- Fixed root of a drone's left tail panel. It fairs the panel into the tail cone, holds the control servo and gives the panel's latch something to catch.
- Axes: x from the fuselage's axis along the panel, which rises 35 degrees; y aft from the nose. The cone is 29.5 mm to each side and 36 up at y = 1,000, and 23.5 both ways at 1,186.
- The panel begins at x = 38.3: symmetrical section, 10% thick inside its 0.8 mm skins and so 17.8 mm outside, y = 1,022 to 1,183.
- Carbon rods pass along x: 4 mm at y = 1,045, 6 mm at 1,095.
- Servo: 17 x 23.5 x 8 mm, shaft along x at y = 1,139, leaving the case at x = 33; lugs 20 mm ahead of the shaft and 8.5 behind. It reaches into the cone through a 7.6 x 30.5 mm cut-out that must stay dry. Seen from above, the cut-out is centred 18.6 mm to the side of the fuselage's axis, at y = 1,133.25.
- Latch: 12 mm spring strap on the underside at y = 1,075, with a 6 x 6.6 mm window from x = 32 to 38.
- Servo stall: 0.78 N m. Rain. 200 a year.

Three jobs meet in a space under 20 mm long, with curves on every side, so I print it in ASA as one piece.

The outside starts as the panel's own section and swells toward the cone, by up to 1.3 mm where the two meet, which softens the corner for the air. The inner end is cut to the cone's shape, with 0.1 mm for adhesive. The stub stops 0.6 mm short of the panel.

The two rods pass through bores 0.2 mm larger, which leaves room for adhesive. The thicker one carries the panel's bending into the fuselage and the thinner one only stops it from pitching, so the stub takes only the servo and the latch.

The servo slides in from the open end into a pocket with 0.4 mm of play, and two screws hold its lugs. Since it reaches through the cone's wall, a flange 1 mm thick laps the upper edge of that cut-out by 3 mm. Bonded down, it sheds the rain from above.

Two other ways in are closed at assembly. Rain that enters the 0.6 mm gap at the panel can run down the sloping pocket, through the 0.2 mm on each side of the servo, and into the cone. So once the servo is screwed in, I seal the joint round its case and lugs with neutral-cure silicone, kept off the shaft. Undrained, the sealed pocket would hold water: it is 4.7 mm deep outside the case and faces 35 degrees up, so rain would stand 2.7 mm deep, and the shaft begins 1.8 mm up. Its lower wall therefore has a drain: a notch 6 mm wide at y = 1,125, from the open end in to x = 33.5, kept free of silicone. With it, rain stands only 0.3 mm deep. And along the cut-out's lower edge the stub's lap on the cone shrinks to almost nothing near y = 1,145, so I draw the adhesive out into a fillet there, 3 mm wide like the flange's lap.

On the underside a flat recess takes the strap. In it stands a ramped tooth, 1.4 mm high and 5.4 mm wide, for the window to snap over.

The part in FreeCAD (millimetres):

```python
"""Left tail stub. Fairs a tail panel into the cone, and holds its servo and the tooth for its latch."""

import math
import FreeCAD as App
import Part
from FreeCAD import Vector

SEAM = 0.154  # bond line between two skins
HULL = [  # station, half width, height above and depth below the datum, fullness of the belly
    (4, 15, 16, 12, 2.1), (15, 27, 25, 22, 2.1), (35, 41, 37, 33, 2.2), (70, 57, 50, 47, 2.4), (120, 73, 64, 60, 2.8),
    (180, 84, 77, 70, 3.2), (250, 89, 86, 77, 3.4), (330, 88, 90, 80, 3.5), (410, 83, 89, 79, 3.5), (500, 74, 84, 75, 3.5),
    (600, 63, 76, 67, 3.4), (700, 53, 66, 58, 3.2), (800, 44, 56, 49, 3), (900, 36, 46, 40, 2.7), (1000, 29.5, 36, 32, 2.5),
    (1100, 25, 27.5, 26, 2.2), (1186, 23.5, 23.5, 23.5, 2)]
TAIL_Y = HULL[-1][0]
WALL, DRAFT = 1.2, 1.5


class Panel:
    def __init__(self, lead, sweep, trail, trail_sweep, camber, thick, skin):
        self.lead, self.sweep = lead, sweep
        self.trail, self.trail_sweep = trail, trail_sweep
        self.camber, self.thick, self.skin = camber, thick, skin


TAIL = Panel(1015, 0.186, 1183, 0, 0, 0.1, 0.8)
EDGE_TRIM = 0.5
ROOT_GAP = 0.3
TAIL_LATCH_Y = 1075
LATCH_W = 12
LATCH_L = 50
LATCH_CATCH = 1.4
TAIL_LATCH = (6, 68, 17)
SERVO, SERVO_SHAFT_Y = (17, 23.5, 8), 6  # length on the shaft, chord, thickness; the shaft lies 6 from the rear
SERVO_LUGS = {"flat": [(-8.5, -20.5), (-20, -6)], "upright": [-20, 8.5]}
FLAP_CHORD = 44
DIHEDRAL = 35
TAIL_ROOT = 38
TAIL_RODS = [(1045, 4, 70), (1095, 6, 186)]  # station, diameter, outer end
TAIL_SERVO_X = 33
SERVO_WAY_X, SERVO_WAY = 18.6, (7.6, SERVO[1] + 7, 3.5)  # a tail servo's cut-out in the cone: its place, and its width, length and corner
SERVO_WAY_Y = TAIL.trail - FLAP_CHORD + SERVO_SHAFT_Y - SERVO[1] / 2
STUB_LAP, STUB_FLANGE = 3, 1  # a flange on the tail stub laps the top of that cut-out and is bonded to the cone, against rain
STUB_DRAIN = (1125, 6, 33.5)  # a notch in the lower wall of the servo's pocket: its station, width and inner end; kept free of the silicone round the servo
TAIL_IN_BODY = App.Placement(Vector(0, 0, 0), App.Rotation(Vector(0, 1, 0), -DIHEDRAL))


def curve(points):
    spline = Part.BSplineCurve()
    spline.interpolate(Points=[Vector(*p) for p in points], Parameters=[float(k) for k in range(len(points))])
    return spline.toShape()


def ring(*sides):
    """A closed wire through runs of points; gaps between the runs are bridged straight."""
    edges = []
    for run, after in zip(sides, sides[1:] + sides[:1]):
        if len(run) > 1:
            edges.append(curve(run))
        if math.dist(run[-1], after[0]) > 1e-6:
            edges.append(Part.LineSegment(Vector(*run[-1]), Vector(*after[0])).toShape())
    return Part.Wire(edges)


def loft(wires):
    return Part.makeLoft(wires, True, False, False, 8)


def handed(part, hand):
    return part if hand > 0 else part.mirror(Vector(0, 0, 0), Vector(1, 0, 0))


def facet(surface, x, y, w, l, side):
    """A flat seat, w by l, that just clears surface(x, y) on its upper (1) or lower (-1) side. Its z points away from the surface."""
    spots = [Vector(x + w * i / 4, y + l * j / 4, surface(x + w * i / 4, y + l * j / 4)) for i in range(-2, 3) for j in range(-2, 3)]
    along, aft = spots[22] - spots[2], spots[14] - spots[10]
    normal = along.cross(aft).normalize() * side
    origin = spots[12] + normal * max((p - spots[12]).dot(normal) for p in spots)
    return App.Placement(origin, App.Rotation(along, normal.cross(along), normal, "ZXY"))


def hull_row(y):
    u, us = math.sqrt(y + 2), [math.sqrt(row[0] + 2) for row in HULL]
    k = min(max(sum(1 for v in us if v <= u) - 1, 0), len(us) - 2)

    def slope(j, i):
        a, b = ((HULL[m + 1][i] - HULL[m][i]) / (us[m + 1] - us[m]) for m in (min(max(j - 1, 0), len(us) - 3), min(j, len(us) - 2)))
        return (a + b) / 2 if j < len(us) - 1 else (3 * b - a) / 2

    h = us[k + 1] - us[k]
    t = (u - us[k]) / h
    return [(1 + 2 * t) * (1 - t) ** 2 * HULL[k][i] + t * t * (3 - 2 * t) * HULL[k + 1][i]
            + h * t * (1 - t) * ((1 - t) * slope(k, i) - t * slope(k + 1, i)) for i in range(1, 5)]


def depth(x, y, z):
    """How far a point lies under the fuselage's outer face."""
    side, step, lean = (1 if z >= 0 else -1), 0.05, math.tan(math.radians(DRAFT))

    def reach(x, y, z):
        w, top, keel, n = hull_row(y)
        h, n = (top, 2 + (n - 2) / 5) if side > 0 else (keel, n)
        return (abs(x / (w - lean * side * z)) ** n + abs(z / h) ** n) ** (1 / n)

    r = reach(x, y, z)
    return (1 - r) * step / math.hypot(reach(x + step, y, z) - r, reach(x, y + step, z) - r, reach(x, y, z + step) - r)


def crossing(inside, near, far):
    """Where inside() stops being true between near and far."""
    for _ in range(22):
        mid = (near + far) / 2
        near, far = (mid, far) if inside(mid) else (near, mid)
    return near


def on_hull(start, way, inset=0):
    def at(t):
        return tuple(a + t * b for a, b in zip(start, way))
    return at(crossing(lambda t: depth(*at(t)) > inset, 0, 110))


def hull_arc(y, side, inset, rim=SEAM / 2):
    w, top, keel, _ = hull_row(y)
    turns = [math.pi * k / 20 for k in range(21)]
    return [on_hull((0, y, side * rim), tuple(Vector(w * math.cos(a), 0, side * (top if side > 0 else keel) * math.sin(a)).normalize()), inset) for a in turns]


def stations(y0, y1):
    a, b = math.sqrt(y0 + 2), math.sqrt(y1 + 2)
    count = max(4, round((b - a) / 0.85))
    return [(a + (b - a) * k / count) ** 2 - 2 for k in (*range(count), count - 0.5, count)]


def hull_layer(side, y0, y1, outer, inner):
    """What lies between two depths under the upper (1) or lower (-1) surface."""
    return loft([ring(hull_arc(y, side, outer), hull_arc(y, side, inner)[::-1]) for y in stations(y0, y1)])


def hull_half(side, y0, y1, inset):
    return loft([ring(hull_arc(y, side, inset)) for y in stations(y0, y1)])


def lead_y(panel, x):
    return panel.lead + panel.sweep * x


def trail_y(panel, x):
    return panel.trail + panel.trail_sweep * x


def foil_point(panel, x, side, inset, u):
    """A NACA four-digit section is the inside of the skin; u runs from 0 at the nose to 1 at the trailing edge."""
    nose = lead_y(panel, x) + panel.skin
    chord = trail_y(panel, x) - nose

    def inner(u):
        s = u * u
        camber = (0.8 * s - s * s) / 0.16 if s < 0.4 else (0.2 + 0.8 * s - s * s) / 0.36
        half = 0.2969 * u - 0.126 * s - 0.3516 * s ** 2 + 0.2843 * s ** 3 - 0.1036 * s ** 4
        return Vector(x, nose + s * chord, chord * (panel.camber * camber + side * 5 * panel.thick * half) + side * SEAM / 2)

    way = (inner(u + 1e-4) - inner(u - 1e-4)).normalize()
    return tuple(inner(u) + Vector(0, -way.z, way.y) * (side * (panel.skin - inset)))


def foil(panel, x, side, inset=0, end=1.0):
    return [foil_point(panel, x, side, inset, end * k / 24) for k in range(25)]


def foil_u(panel, x, y, side, inset):
    return crossing(lambda u: foil_point(panel, x, side, inset, u)[1] < y, 0, 1)


def foil_z(panel, x, y, side, inset=0):
    return foil_point(panel, x, side, inset, foil_u(panel, x, y, side, inset))[2]


def foil_sides(panel, x, inset, to):
    """The upper side from the nose back to y = to, and the lower side forward again."""
    upper, lower = (foil(panel, x, side, inset, foil_u(panel, x, to, side, inset)) for side in (1, -1))
    nose = (x, upper[0][1], 0)
    return [nose, *upper[1:]], [*lower[:0:-1], nose]


def skin_seat(panel, x, y, w, l, side, inset):
    """A flat seat outside the skin (inset 0) or inside it."""
    return facet(lambda x, y: foil_z(panel, x, y, side, inset), x, y, w, l, -side if inset else side)


TAIL_SERVO_IN_TAIL = Vector(TAIL_SERVO_X, TAIL.trail - FLAP_CHORD, 0)


def latch_seat(panel, root, y, side):
    """Where a latch lies on its panel: at the parting, x outboard, z out of the skin."""
    return skin_seat(panel, root + LATCH_L / 2, y, LATCH_L, LATCH_W, side, 0) * App.Placement(Vector(-LATCH_L / 2, 0, 0.02), App.Rotation())


TAIL_LATCH_SEAT = latch_seat(TAIL, TAIL_ROOT, TAIL_LATCH_Y, -1)


def latch_tooth(reach, root):
    """The ramp that a latch rides up and drops behind, in the latch's frame."""
    corners = [(0.1 - reach, -root), (4.1 - reach, -root), (4.1 - reach, 0), (1.1 - reach, LATCH_CATCH), (0.1 - reach, LATCH_CATCH)]
    outline = Part.makePolygon([Vector(x, -2.7, z) for x, z in corners + corners[:1]])
    return Part.Face(outline).extrude(Vector(0, 2 * 2.7, 0))


def stub_flange():
    """Lies on the cone, round the inner half of a tail servo's cut-out."""
    w, l, r = SERVO_WAY
    half, length = w / 2 + STUB_LAP, l + 2 * STUB_LAP
    plan = Part.makeBox(half, length, 240, Vector(SERVO_WAY_X - half, SERVO_WAY_Y - length / 2, -120))
    corners = [e for e in plan.Edges if e.Length > 200 and e.CenterOfMass.x < SERVO_WAY_X - half / 2]
    plan = plan.makeFillet(r + STUB_LAP, corners)
    return hull_layer(1, SERVO_WAY_Y - l, SERVO_WAY_Y + l, -0.1 - STUB_FLANGE, WALL).common(plan)


hand = 1

face, end = TAIL_ROOT - ROOT_GAP, TAIL.trail - EDGE_TRIM
flange = stub_flange()
body_in_tail = TAIL_IN_BODY.inverse().toMatrix()

stub = loft([ring(*foil_sides(TAIL, x, -swell, end)) for x, swell in ((18, 2.6), (24.5, 1), (31, 0), (face, 0))])
stub = stub.fuse(flange.transformed(body_in_tail))
stub = stub.cut(hull_half(1, TAIL.lead - 12, TAIL_Y + 6, -0.1).transformed(body_in_tail))

latch_way = Part.makeBox(30, LATCH_W + 1, 6, Vector(-10 - 15, -(LATCH_W + 1) / 2, 0))
stub = stub.cut(latch_way.transformed(TAIL_LATCH_SEAT.toMatrix()))
stub = stub.fuse(latch_tooth(TAIL_LATCH[0], 2).transformed(TAIL_LATCH_SEAT.toMatrix()))

for y, d, _ in TAIL_RODS:
    stub = stub.cut(Part.makeCylinder(d / 2 + 0.1, 50, Vector(0, y, 0), Vector(1, 0, 0)))

l, t = SERVO[1] + 0.4, SERVO[2] + 0.4
stub = stub.cut(Part.makeBox(40, l, t, TAIL_SERVO_IN_TAIL + Vector(-20, SERVO_SHAFT_Y - SERVO[1] / 2 - l / 2, -t / 2)))
for y in SERVO_LUGS["upright"]:
    lug = TAIL_SERVO_IN_TAIL + Vector(-1.2, y, 0)
    stub = stub.cut(Part.makeBox(10, 5.6, 5.4, lug + Vector(0, -2.8, -2.7)))
    stub = stub.cut(Part.makeCylinder(0.85, 8, lug, Vector(-1, 0, 0)))

# rain leaves the pocket before it reaches the shaft
stub = stub.cut(Part.makeBox(10, STUB_DRAIN[1], 10, Vector(STUB_DRAIN[2], STUB_DRAIN[0] - STUB_DRAIN[1] / 2, -10)))

result = handed(stub.removeSplitter(), hand)
Part.show(result)
```
